Two lead-acid batteries sit side by side low in a robot, and this part holds them up. Each is 77 mm wide, 181 mm long and 167 mm high and weighs 6 kg. They are slid in and out lengthwise from the rear, on a foam mat. Straps at the front and rear, not yours, stop them from moving along.

The tray hangs between four upright steel posts, 20 mm square, which alone carry it. Their inner faces are 160 mm apart across the robot; their middles are 62 mm ahead of and behind the tray's centre. The tray's underside must be at 144 mm above the floor, and nothing may hang lower, because the drive motors swing up to about 140 mm. Indoor use, with small jolts from door sills. We build 120 a year.

The batteries weigh 118 N together and need a floor and two side guides, with both ends open so that they can slide. That is a plain channel: mild steel S235 sheet, 1.5 mm thick, laser-cut and bent twice.

Its outside is 160 mm wide, so that the sides lie flat against the posts for welding. That leaves 157 mm inside for 154 mm of batteries. The length is 184 mm, just more than a battery.

Taken as a strip supported at its sides, the floor sees 118 × 157 / 8 = 2,300 N mm on a section modulus of 69 mm³, or 34 MPa. A jolt of twice the weight is still harmless.

The sides stand 30 mm high, which gives a decent length of weld at each post and guides the batteries. Their free corners are rounded to 8 mm, since hands and battery cases pass them from the rear.

The part in build123d (millimetres):

```python
"""Battery tray. Its underside is at z = 0, which is 144 mm above the floor."""

from build123d import *

PLATE = 5
TRAY_SHEET = 1.5
POST = 20
POST_X = 90
TRAY_L = 184
TRAY_SIDE = 30


def bent_section(line, t, plane):
    """The section of a sheet along its middle line, bent with an inside radius of one thickness."""
    points = [Vector(p) for p in line]
    normals = [(b - a).normalized().rotate(Axis.Z, 90) * (t / 2) for a, b in zip(points, points[1:])]
    shifts = [normals[0], *(a + b for a, b in zip(normals, normals[1:])), normals[-1]]
    face = Face(Wire.make_polygon([p + s for p, s in zip(points, shifts)] + [p - s for p, s in zip(points, shifts)][::-1]))
    for k in range(1, len(points) - 1):
        left = normals[k - 1].cross(normals[k]).Z > 0
        for corner, r in ((points[k] + shifts[k], t if left else 2 * t), (points[k] - shifts[k], 2 * t if left else t)):
            face = face.fillet_2d(r, [min(face.vertices(), key=lambda v: (Vector(v) - corner).length)])
    return plane * face


def round_corners(part, axis, along, level, radius):
    """Rounds the free corners of every flange that ends at this level."""
    fillet([e for e in part.edges().filter_by(axis) if abs(e.center().dot(along.direction) - level) < 0.01 and e.length < PLATE + 0.01], radius)


x = POST_X - POST / 2 - TRAY_SHEET / 2
with BuildPart() as tray:
    extrude(bent_section([(-x, TRAY_SIDE), (-x, TRAY_SHEET / 2), (x, TRAY_SHEET / 2), (x, TRAY_SIDE)], TRAY_SHEET, Plane.XZ), amount=TRAY_L / 2, both=True)
    round_corners(tray, Axis.X, Axis.Z, TRAY_SIDE, 8)

result = tray.part
```
